- Fixed in the front half of a twist pen, it carries the turning rear half and keeps a cross pin from turning.
- Datum: its front end, x = 0, against another spigot.
- Front barrel: 11.5 mm bore, to x = 9.9.
- Rear barrel: turns on this part; 10.0 mm bore from x = 10.7 to 35.65. Wanted drag: 10 to 40 N·mm.
- Cam in the rear barrel: 8.6 mm long, bore 5.8 mm, front face at x = 35.9. It must be kept from moving back.
- Refill up to 6.0 mm across, rear end at x = 33.5. Behind it a follower: head 5.8 × 1 mm, stem 3.8 mm to x = 43.1.
- Pin 1.5 × 8 mm, at x = 41.3, sliding 4.25 mm forward.
- Loads: 15 N thrust, 50 N pull, 0.3 N·m on the pin.
- 100,000 a year.

The pin decides the material. At 0.3 N·m it pushes each slot wall with about 62 N on 0.8 × 1.5 mm, some 50 MPa, too close to yield for a moulded plastic. Die-cast zinc carries it, and the die forms both slots.

The neck is 5.6 mm outside and 4 mm inside, to pass the follower's stem. Its slots are 1.7 mm wide and 6.8 mm long, so the pin never meets their ends. Behind the cam a 3.2 mm groove takes an E-clip, which holds thrust and pull.

Two lands of 9.95 mm, each 5.5 mm long and as far apart as the room allows, keep the rear half from rocking. Between them an 8.5 mm waist saves weight. The rear land has a groove, 8.35 mm across and 1.5 mm wide, for an 8 × 1 mm O-ring squeezed 17 %: that is the drag. Lands, neck and grooves are turned in one chucking. The 11.4 mm front seat leaves 0.1 mm for epoxy.

The model, in CadQuery:

```python
"""Guide sleeve. Bonded in the front barrel, against another spigot. It carries the rear half and keeps the pin from turning."""

from math import radians, tan
import cadquery as cq

NOSE_L = 22
SHELL_L = 33
BAND_L = 1.5
SHELL_X = NOSE_L
BAND_X = SHELL_X + SHELL_L
LOWER_X = BAND_X + BAND_L
BOND = 0.1
RUN = 0.05
LEAD_L, LEAD = 0.5, 0.3  # lead-in of a spigot
DRAFT = 0.6
DIE_DRAFT = 1.2
SEAT_D, SEAT_L, HOLLOW_D = 11.5, 9.6, 9.2  # front barrel's bore, length of the seat in it, and the sleeve's hollow at its front end
WEB = 0.8  # wall behind a hollow
STROKE = 4
REFILL_BORE = 6.2
JOURNAL_D, LAND_L, WAIST_D = 10, 5.5, 8.5
GROOVE_X, GROOVE_W, GROOVE_D = 97.5, 1.5, 8.35
SLOT_W = 1.7
SLOT_SPARE = 0.55
CAM_X = 102
CAM_L = 8.6
TOOTH_H = 1.4
END_PLAY = 0.2  # of the cam before it is pressed in; the return spring takes it up
NECK_D, NECK_BORE, STUB_D, STUB_L = 5.6, 4, 5, 1
ECLIP_GROOVE = 3.2
ECLIP_T = 0.6
ECLIP_PLAY = 0.05
GUIDE_X = LOWER_X + SEAT_L
PIN_X = CAM_X + TOOTH_H + STROKE
NECK_X, ECLIP_X = CAM_X - END_PLAY - GUIDE_X, CAM_X + CAM_L - GUIDE_X
GUIDE_SLOT = (PIN_X - STROKE - SLOT_SPARE - GUIDE_X, PIN_X + SLOT_SPARE - GUIDE_X)


def draft(length, angle=DRAFT):
    """What a moulded diameter changes by over a length."""
    return 2 * length * tan(radians(angle))


LAND_D, ECLIP_END = JOURNAL_D - RUN, ECLIP_X + ECLIP_T
GUIDE_L, ROOM_END, BORE_END = ECLIP_END + STUB_L, NECK_X - WEB, ECLIP_X - ECLIP_PLAY - WEB
GUIDE_SEAT = [(0, SEAT_D - BOND - LEAD), (LEAD_L, SEAT_D - BOND), (SEAT_L, SEAT_D - BOND)]
GUIDE_LANDS = [(SEAT_L, LAND_D), (SEAT_L + LAND_L, LAND_D), (SEAT_L + LAND_L + WEB, WAIST_D),
               (NECK_X - LAND_L - WEB, WAIST_D), (NECK_X - LAND_L, LAND_D), (NECK_X - LEAD, LAND_D), (NECK_X, LAND_D - LEAD)]
GUIDE_NECK = [(NECK_X, NECK_D), (ECLIP_X, NECK_D), (ECLIP_X, STUB_D), (GUIDE_L, STUB_D)]
GUIDE_INSIDE = [(0, HOLLOW_D), (SEAT_L - 2 * WEB, HOLLOW_D - draft(SEAT_L, DIE_DRAFT)), (SEAT_L, REFILL_BORE + draft(ROOM_END - SEAT_L, DIE_DRAFT)),
                (ROOM_END, REFILL_BORE), (ROOM_END, NECK_BORE + draft(BORE_END - ROOM_END)), (BORE_END, NECK_BORE), (BORE_END, 0), (GUIDE_L, 0)]


def radii(rows):
    return [(x, d / 2) for x, d in rows]


def half_section(outside, inside):
    return cq.Workplane("XY").polyline(radii(outside + inside[::-1])).close()


def guide_slot():
    return (
        cq.Workplane("XY")
        .center(sum(GUIDE_SLOT) / 2, 0)
        .slot2D(GUIDE_SLOT[1] - GUIDE_SLOT[0] + SLOT_W, SLOT_W)
    )


guide = half_section(GUIDE_SEAT + GUIDE_LANDS + GUIDE_NECK, GUIDE_INSIDE).revolve(360, (0, 0, 0), (1, 0, 0))

for end, width, size in ((GROOVE_X + GROOVE_W - GUIDE_X, GROOVE_W, GROOVE_D), (ECLIP_END, ECLIP_T + ECLIP_PLAY, ECLIP_GROOVE)):
    groove = (
        cq.Workplane("YZ", origin=(end - width, 0, 0))
        .circle(size / 2 + NECK_D)
        .circle(size / 2)
        .extrude(width)
    )
    guide = guide.cut(groove)

guide = guide.cut(guide_slot().extrude(NECK_D, both=True))

result = guide
```
